Four upright ties join the upper and lower clamps of a transformer core, and a crane lifts the core and coils out of the cabinet by them. Design one tie for all four corners. The datum is its lower M10 bolt.

- The upper M10 bolt sits 567 to 570 mm higher, as the clamps are pressed down on coils of varying height before bolting.
- Rubber pads over the coils pull on each tie with 2,750 N. A short circuit may add 2,400 N.
- Lifting adds 1,055 N upward, through a shackle pin of up to 22 mm. The slings meet over the core's middle at 60 degrees or steeper, so each may also pull with 600 N inward and 110 N square to the tie's face, away from the clamp. The pin must pass above the clamp, whose top is at 615 mm.
- The cabinet wall is 23 mm outward, and a screen is 670 mm up. Inward, a coil is 28 mm away up to a height of 485 mm.
- The tie also earths one clamp to the other.
- Dry indoor air; 2,400 a year.

This is a flat strap in tension with a lifting eye on top, laser cut from 8 mm S235. Without bends it can be turned over, so one shape suits both sides.

**Eye:** a 24 mm hole takes the pin, in a head of 25 mm radius. Centred over the bolts, the head would hit the wall 23 mm away, so it stands 10 mm inward. Its top is at 665 mm, under the screen, and the hole begins 13 mm above the clamp.

**Slot:** the lower hole is a plain 11 mm. The upper one is a slot that gives the bolt 3 mm of travel, so the clamps can be bolted wherever the press leaves them.

**Strength:** the strap is 30 mm wide, which leaves 19 × 8 = 152 mm² beside a bolt. A short circuit gives (2,750 + 2,400) / 152 = 34 MPa. Lifting gives (2,750 + 1,055) / 152 = 25 MPa, plus about 9 MPa of bending from the offset eye if the pull is straight up. Slings at 60 degrees bend the strap more, as they pull up to 73 mm above the bolt: (600 × 73 − 1,055 × 10) / 1,141 mm³ = 29 MPa across its width and 110 × 73 / 203 mm³ = 40 MPa across its thickness, so 94 MPa in all. Even that is well below the steel's yield of 235 MPa.

The strap is painted, with its contact faces masked bare for the earth path.

The model, in FreeCAD:

```python
"""Tie strap, lying flat: its height runs along +y. Origin: the lower bolt hole. The lifting eye stands over the inner edge, toward +x."""

import FreeCAD as App
import Part
from FreeCAD import Vector

WINDOW_H = 430
CLAMP_H = 90
CLAMP_SETBACK = 25
STRAP_W = 30
STRAP_T = 8
STRAP_END = 20
STRAP_TAKE_UP = 3  # a slot lets the upper clamps go so much lower while they are pressed onto the block pads, with 11 kN in all, and bolted
EYE_R, EYE_HOLE, EYE_RISE, EYE_FILLET = 25, 24, 70, 8  # lifting eye above the strap's upper bolt, for slings at 60 degrees or steeper
CLAMP_SPAN = WINDOW_H + 2 * CLAMP_SETBACK + CLAMP_H
EYE = Vector(EYE_R - STRAP_W / 2, CLAMP_SPAN + EYE_RISE, 0)  # from the strap's lower bolt
CLEARANCE = {6: 6.6, 8: 9, 10: 11, 12: 13.5}

edge, flare = STRAP_W / 2, 2 * EYE_R - STRAP_W
sides = Part.makePolygon([
    Vector(-edge, EYE.y, 0),
    Vector(-edge, -STRAP_END, 0),
    Vector(edge, -STRAP_END, 0),
    Vector(edge, EYE.y - 2 * flare, 0),
    Vector(edge + flare, EYE.y - flare / 2, 0),
    Vector(edge + flare, EYE.y, 0),
])
top = Part.Arc(Vector(edge + flare, EYE.y, 0), EYE + Vector(0, EYE_R, 0), Vector(-edge, EYE.y, 0)).toShape()
outline = Part.Wire(sides.Edges + [top])
strap = Part.Face(outline).extrude(Vector(0, 0, STRAP_T))

# the four lower corners; the eye's arc runs smoothly into the sides at the other two
corners = [e for e in strap.Edges if e.BoundBox.ZLength > STRAP_T / 2]
corners.sort(key=lambda e: e.CenterOfMass.y)
strap = strap.makeFillet(EYE_FILLET, corners[:4])

r = CLEARANCE[10] / 2
low, high = CLAMP_SPAN - STRAP_TAKE_UP, CLAMP_SPAN
slot = Part.Wire([
    Part.LineSegment(Vector(r, low, 0), Vector(r, high, 0)).toShape(),
    Part.Arc(Vector(r, high, 0), Vector(0, high + r, 0), Vector(-r, high, 0)).toShape(),
    Part.LineSegment(Vector(-r, high, 0), Vector(-r, low, 0)).toShape(),
    Part.Arc(Vector(-r, low, 0), Vector(0, low - r, 0), Vector(r, low, 0)).toShape(),
])
strap = strap.cut(Part.Face(slot).extrude(Vector(0, 0, STRAP_T)))
strap = strap.cut(Part.makeCylinder(r, STRAP_T))
strap = strap.cut(Part.makeCylinder(EYE_HOLE / 2, STRAP_T, EYE))

result = strap
Part.show(result)
```
